Please design the fixed axle of our delivery robot's hub motor, 4,000 a year. Measure along it from the middle of the tread, outboard positive.

A 19 mm thick arm, its outer face at −37.5, clamps the inner end in a slot 17.04 mm wide, between two flat faces 14 mm apart. Bearing 6004 (20 mm bore) sits at −27 to −15 and bearing 6002 (15 mm bore) at 8 to 17. Their inner rings stand still and must slide on by hand; a wave washer in the 1 mm before the 6002 preloads them. The stator's 22 mm hub fills −7 to 7, is pressed on, and has a 5 x 5 x 12 mm key.

Three 2.3 mm phase leads and one 3.5 mm encoder lead must get from the arm's side into the motor, between the 6004 and the stator. The tyre's worst load is 475 N, the peak torque 15 N m.

C45 bar is turned from both ends, because every neighbour but the clamp and key wants a round seat. The diameters step down from a 25 mm collar, which is the stop for the 6004 on one side and for the stator on the other.

Both bearing seats are 0.01 mm under size, so the rings slide; the stator's seat is 0.03 mm over, for the press fit. These three seats are ground in one holding, to run true to each other.

A 10 mm bore leads the cables in from the arm's end and stops at −7. They leave through a 6 mm cross hole in the collar, where the shaft is thickest: phases by one mouth, encoder lead by the other.

The inner stub is 17 mm thick with flats 14 mm apart, so the clamp also holds the torque. Bending is worst at the arm's face: 475 N × 37.5 mm = 17.8 N m on about 350 mm³, or 51 MPa.

CAD program (build123d, mm):

```python
"""Wheel shaft. The fixed axle: two flats for the clamp, a keyway for the stator, and a bore for the leads; the phases leave it upward, the encoder's lead downward."""

from math import radians, tan
from build123d import *

SIDES = (-1, 1)
PX = (1, 0, 0)
PY = (0, 1, 0)
PZ = (0, 0, 1)
DRAFT = 1.0
WHEEL_X = 197
INNER_BEARING, INNER_BEARING_Z = (20, 42, 12), -27  # 6004
OUTER_BEARING, OUTER_BEARING_Z = (15, 32, 9), 8  # 6002
SHAFT_END, STUB_D, STUB_FLATS, COLLAR_D, STATOR_SEAT_D, STATOR_Z = -59, 17, 14, 25, 22, -7
LEAD_BORE, LEAD_Z, LEAD_HOLE = 10, -11, 6
KEY_W, KEY_L, KEY_DEPTH, KEY_Z = 5, 12, 3, 0  # DIN 6885
STATOR_GRIP = 0.03
SHAFT_PLAY = 0.01
WAVE_GAP = 1
ARM_X = 150
ARM_T = 19


def slope(length, angle=DRAFT):
    return length * tan(radians(angle))


def rod(d, length, at, way=PZ):
    return Solid.make_cylinder(d / 2, length, Plane(at, z_dir=way))


def block(x0, x1, y0, y1, z0, z1):
    return Solid.make_box(abs(x1 - x0), abs(y1 - y0), abs(z1 - z0), Plane((min(x0, x1), min(y0, y1), min(z0, z1))))


def pad(w, h, r, length, at, way=PZ, draft=DRAFT, across=PX):
    """A rounded rectangle drawn along a way with draft: a rib, pocket or window. With r = h / 2 it is a slot."""
    with BuildPart() as part:
        for step in (0, length):
            less = slope(step, draft)
            with BuildSketch(Plane(at, x_dir=across, z_dir=way).offset(step)):
                if 2 * r == h:
                    SlotOverall(w - 2 * less, h - 2 * less)
                elif r:
                    RectangleRounded(w - 2 * less, h - 2 * less, r - less)
                else:
                    Rectangle(w - 2 * less, h - 2 * less)
        loft(ruled=True)
    return part.part


CUP_FLOOR = OUTER_BEARING_Z + OUTER_BEARING[2]
COVER_BOSS_Z = INNER_BEARING_Z + INNER_BEARING[2]
STUB_END = ARM_X + ARM_T / 2 - WHEEL_X
WAVE_Z = OUTER_BEARING_Z - WAVE_GAP
SHAFT_STEPS = [(STUB_D, SHAFT_END, STUB_END), (INNER_BEARING[0] - SHAFT_PLAY, STUB_END, COVER_BOSS_Z), (COLLAR_D, COVER_BOSS_Z, STATOR_Z), (STATOR_SEAT_D + STATOR_GRIP, STATOR_Z, WAVE_Z),
               (OUTER_BEARING[0] - SHAFT_PLAY, WAVE_Z, CUP_FLOOR)]  # diameter, from, to
SHAFT_EDGE, LEAD_DEPTH = 0.5, LEAD_Z + 4 - SHAFT_END

with BuildPart() as part:
    for d, start, end in SHAFT_STEPS:
        add(rod(d, end - start, (0, 0, start)))
    rings = part.edges().filter_by(GeomType.CIRCLE)
    chamfer([e for k, side in ((0, 1), (1, 1), (3, 2), (4, 2)) for e in rings if abs(2 * e.radius - SHAFT_STEPS[k][0]) + abs(e.arc_center.Z - SHAFT_STEPS[k][side]) < 1e-4], SHAFT_EDGE)
    add([block(-10, 10, s * STUB_FLATS / 2, s * 12, SHAFT_END, STUB_END) for s in SIDES], mode=Mode.SUBTRACT)
    add(pad(KEY_L, KEY_W, KEY_W / 2, 5, (0, STATOR_SEAT_D / 2 - KEY_DEPTH, KEY_Z), PY, 0, PZ), mode=Mode.SUBTRACT)
    add([rod(LEAD_BORE, LEAD_DEPTH, (0, 0, SHAFT_END)), rod(LEAD_HOLE, 2 * COLLAR_D, (0, -COLLAR_D, LEAD_Z), PY)], mode=Mode.SUBTRACT)

result = part.part
```
